Cables rise through the middle of a robot's hollow base reducer, whose gears run in oil. A tube must keep the two apart. Heights are from the underside of the reducer's fixed carrier.

- Carrier: bore of 70.1 mm up to 60 mm; in its underside an O-ring of 78 × 2 mm, and four M5 threads on a 94 mm circle, the first at 45°.
- Below the carrier there is a free hole of 124 mm.
- From 60 to 111 mm the reducer's input turns round the tube, with a bore of 74 mm.
- A lip seal for a 70 mm shaft sits in the turning frame; its lip touches at 134 mm and moves at up to 175°/s. Beyond it the frame's hole is 76 mm wide, up to 150 mm.
- The tube is pushed into this seal from below, upper end first.
- The cables need 55 mm.
- Yearly need: 1,500.

A tube with a flange does both jobs: the flange closes the O-ring under the carrier, and the tube's outside is the seal's track. I turn it in one piece from 42CrMo4, which gives the lip a harder track than aluminium would. The lip runs at only π × 70 mm × 0.49/s = 0.11 m/s.

The outside is 70 mm over the whole length, so it slips into the carrier and clears the turning input by 2 mm all round. A wall of 3.5 mm leaves 63 mm for the cables. The tube ends at 149 mm, 15 mm past the lip, and its last 3.5 mm are a cone over which the lip slides on without folding back.

The flange is 4 mm thick and 106 mm across. That covers the O-ring and leaves 3 mm of metal outside the four 5.5 mm screw holes.

CAD program (FreeCAD, mm):

```python
"""Large sleeve."""

import math

import FreeCAD as App
import Part
from FreeCAD import Vector

CLEAR = {3: 3.4, 4: 4.5, 5: 5.5, 6: 6.6, 8: 9, 10: 11, 12: 13.5, 16: 17.5}
SEAL_LEAD = (1.75, 3.5)


def polar(r, angle, x=0, y=0):
    return x + r * math.cos(math.radians(angle)), y + r * math.sin(math.radians(angle))


def ring(d, count, start=0):
    return tuple(polar(d / 2, start + 360 * k / count) for k in range(count))


def revolved(points):
    line = [Vector(r, 0, z) for r, z in points]
    face = Part.Face(Part.makePolygon(line + line[:1]))
    return face.revolve(Vector(0, 0, 0), Vector(0, 0, 1), 360)


SLEEVE_FLANGE = 4
shaft = 70
deck = 143
edge = 1

top = deck + 6
flange_r = (shaft + 36) / 2
shaft_r = shaft / 2
bore_r = (shaft - 7) / 2

outside = [
    (flange_r - edge, -SLEEVE_FLANGE),
    (flange_r, -SLEEVE_FLANGE + edge),
    (flange_r, -edge),
    (flange_r - edge, 0),
    (shaft_r, 0),
    (shaft_r, top - SEAL_LEAD[1]),
    (shaft_r - SEAL_LEAD[0], top),
]
inside = [
    (bore_r + edge, -SLEEVE_FLANGE),
    (bore_r, -SLEEVE_FLANGE + edge),
    (bore_r, top - edge),
    (bore_r + edge, top),
]
sleeve = revolved(outside + inside[::-1])

# flange screws
holes = [
    Part.makeCylinder(CLEAR[5] / 2, SLEEVE_FLANGE + 2, Vector(x, y, -SLEEVE_FLANGE - 1))
    for x, y in ring(shaft + 24, 4, 45)
]
sleeve = sleeve.cut(holes)

result = sleeve
Part.show(result)
```
